This is the body of an enclosed belt-driven slide, 414 mm long between two end spacers; it carries the guide and lets the carriage out through its top. Measured from the middle of the base, it takes a 20 mm wide rail at height 24 with M5 screws at 60 mm pitch into a 9.5 x 5 steel strip, carriage feet 48.6 wide between heights 54 and 69.5 with a 34 wide neck above, a returning belt 25 wide between heights 9.6 and 12.4, and a 46 wide steel sealing strip on top at 75, held by 3 x 1.5 magnets at ±21. The 80 x 75 end blocks need M5 tie rods at ±29.5 (heights 14 and 61) and 4 mm dowels at ±34 (height 38); M3 sensor nuts slide at heights 14 and 61, M5 bed nuts at ±25, and grease nipples at height 48 are reached from one side. The belt presses the ends together with 2,400 N; 1,000 are needed a year.

Nearly everything here runs the full length, so I extrude it in 6063-T6 and anodise it; 1,000 pieces use 414 m a year. The section holds the side and base T-slots, the magnet grooves, a closed 28 x 10.5 belt channel and the slot for the steel strip, so the rail needs no threads in the aluminium. The top opening is 36 wide, 1 mm clear of the neck on each side, and the room below is 50 wide for the 48.6 feet. Closed chambers save metal in the walls, and solid webs stay between them for the dowels.

Only what needs accuracy or breaks the section is machined: the rail seat, 20.1 wide, the ends, the dowel holes, and pockets 13 mm long at the ends where nuts drop into the slots. An 8 mm port at mid-length, with a recess for a plug, gives access to the nipples.

The part in CadQuery (millimetres):

```python
"""Main profile."""

import math
import cadquery as cq

body_w, body_h = 80, 75
profile_l = 414
top_r = 3
foot_r = 1.5
die_r = 0.4
side = body_w / 2
slot_z = (14, 61)
slot_open, slot_lip, slot_w, slot_depth = 5, 1.5, 8.4, 4.5
line_z, line_w, line_depth = 46, 2, 1.5
pocket_w, pocket_r, nut_pocket_l = 9, 3.5, 13
base_slot_y, base_open, base_lip, base_w, base_depth, base_pocket_w = 25, 5.5, 2, 9, 6.3, 10  # T-slots for M5 nuts DIN 557
grease_d = 8
plug_head_d = 11
plug_head_t = 1
magnet_y, magnet_w, magnet_t, glue_gap = 21, 3, 1.5, 0.1  # the magnets hold the sealing strip's edges down
opening_w, lip_z = 36, 70.5
room_w, room_z = 50, 25.5
channel = (-14, 14, 4, 14.5)  # the belt's return run: from y to y, from z to z
chambers = [(16.5, 24, 9, 22.5), (27.5, 36.5, 21, 33), (27.5, 36.5, 43, 54)]
chamber_r = 1.5
seat_z, seat_w = 24, 20.1
bar_open, bar_lip, bar_slot_w, bar_slot_depth = 5.5, 2, 10, 7.5
clear = {3: 3.4, 4: 4.5, 5: 5.5}
tie_y = 29.5
wall_hole_y, wall_hole_z = 34, 38  # the dowels in both ends
dowel_d = 4
dowel_depth = 8
dowel_lead = 0.3
runner_h = 30
nipple_drop = 6
grease_z = seat_z + runner_h - nipple_drop


def figure(corners):
    """A flat figure through corners (u, v), or (u, v, radius) where they are rounded."""
    points = [corner[:2] for corner in corners]
    sketch = cq.Sketch().polygon([*points, points[0]])
    for radius in sorted({corner[2] for corner in corners if len(corner) > 2}):
        spots = [corner[:2] for corner in corners if corner[2:] == (radius,)]
        sketch = (
            sketch.reset()
            .vertices()
            .filter(lambda v: any(math.dist(v.toTuple()[:2], spot) < 1e-6 for spot in spots))
            .fillet(radius)
        )
    return sketch.reset()


def both_sides(half):
    """The corners of a symmetric section, from those of its right half."""
    return half + [(-corner[0], *corner[1:]) for corner in reversed(half)]


def t_slot(opening, lip, width, depth):
    """The corners of a T-slot, as (across, into the wall)."""
    half = [(width / 2, depth), (width / 2, lip), (opening / 2, lip), (opening / 2, 0)]
    return [(-u, v) for u, v in reversed(half)] + half


def flank():
    """The side wall that the profile and both blocks share, from the foot up to the lip."""
    low, high = ([(side - v, z + u, die_r) for u, v in t_slot(slot_open, slot_lip, slot_w, slot_depth)] for z in slot_z)
    line = [(side - v, line_z + u * line_w / 2, die_r) for u, v in ((-1, 0), (-1, line_depth), (1, line_depth), (1, 0))]
    return [(side, 0, foot_r), *low, *line, *high, (side, body_h, top_r)]


def profile_corners(seat=seat_z, width=seat_w):
    """The main extrusion's outline, with the rail seat at that height and width."""
    base = [(base_slot_y + u, v, die_r) for u, v in t_slot(base_open, base_lip, base_w, base_depth)]
    half, floor = magnet_w / 2 + glue_gap, body_h - magnet_t - glue_gap
    groove = [(magnet_y + half, body_h), (magnet_y + half, floor), (magnet_y - half, floor), (magnet_y - half, body_h)]
    room = [(opening_w / 2, body_h, die_r), (opening_w / 2, lip_z, die_r), (room_w / 2, lip_z, die_r), (room_w / 2, room_z, chamber_r)]
    bar = [(bar_open / 2, seat), (bar_open / 2, seat_z - bar_lip), (bar_slot_w / 2, seat_z - bar_lip), (bar_slot_w / 2, seat_z - bar_slot_depth, die_r)]
    return both_sides(base + flank() + groove + room + [(width / 2, room_z), (width / 2, seat)] + bar)


def grid(along, across, centre=0):
    """Four points of a rectangle about (centre, 0)."""
    return [(centre + i * along / 2, j * across / 2) for i in (-1, 1) for j in (-1, 1)]


def nut_pockets(spots, width):
    """Rounded rectangles about the spots, half of each beyond the profile's end."""
    return cq.Sketch().push(spots).rect(2 * nut_pocket_l, width).reset().vertices().fillet(pocket_r).reset()


tie_spots = [(s * tie_y, z) for s in (-1, 1) for z in slot_z]
wall_spots = [(s * wall_hole_y, wall_hole_z) for s in (-1, 1)]

end = cq.Workplane("YZ", origin=(-profile_l / 2, 0, 0))
part = end.placeSketch(figure(profile_corners())).extrude(profile_l)

spans = [channel, *chambers, *((-y1, -y0, z0, z1) for y0, y1, z0, z1 in chambers)]
for y0, y1, z0, z1 in spans:
    void = (
        cq.Workplane("XY")
        .box(profile_l, y1 - y0, z1 - z0)
        .edges("|X")
        .fillet(chamber_r)
        .translate((0, (y0 + y1) / 2, (z0 + z1) / 2))
    )
    part = part.cut(void)

ties = (
    cq.Workplane("YZ", origin=(-profile_l / 2, 0, 0))
    .pushPoints(tie_spots)
    .circle(clear[5] / 2)
    .extrude(profile_l)
)
part = part.cut(ties)

for way in (-1, 1):
    # pockets where slot nuts drop in
    spots = [(s * profile_l / 2, z) for s in (-1, 1) for z in slot_z]
    part = part.cut(
        cq.Workplane("XZ", origin=(0, way * side, 0))
        .placeSketch(nut_pockets(spots, pocket_w))
        .extrude(way * slot_depth)
    )
    part = (
        part.faces(">X" if way > 0 else "<X")
        .workplane(origin=(0, 0, 0))
        .pushPoints(wall_spots)
        .cskHole(dowel_d, dowel_d + 2 * dowel_lead, 90, depth=dowel_depth)
    )

# pockets where the mounting nuts drop into the base's slots
part = part.cut(
    cq.Workplane("XY")
    .placeSketch(nut_pockets(grid(profile_l, 2 * base_slot_y), base_pocket_w))
    .extrude(base_depth)
)

# each ball block's nipple is driven up to this port for greasing
part = (
    part.faces(">Y")
    .workplane(origin=(0, side, grease_z))
    .cboreHole(grease_d, plug_head_d, plug_head_t, depth=side)
)

result = part
```
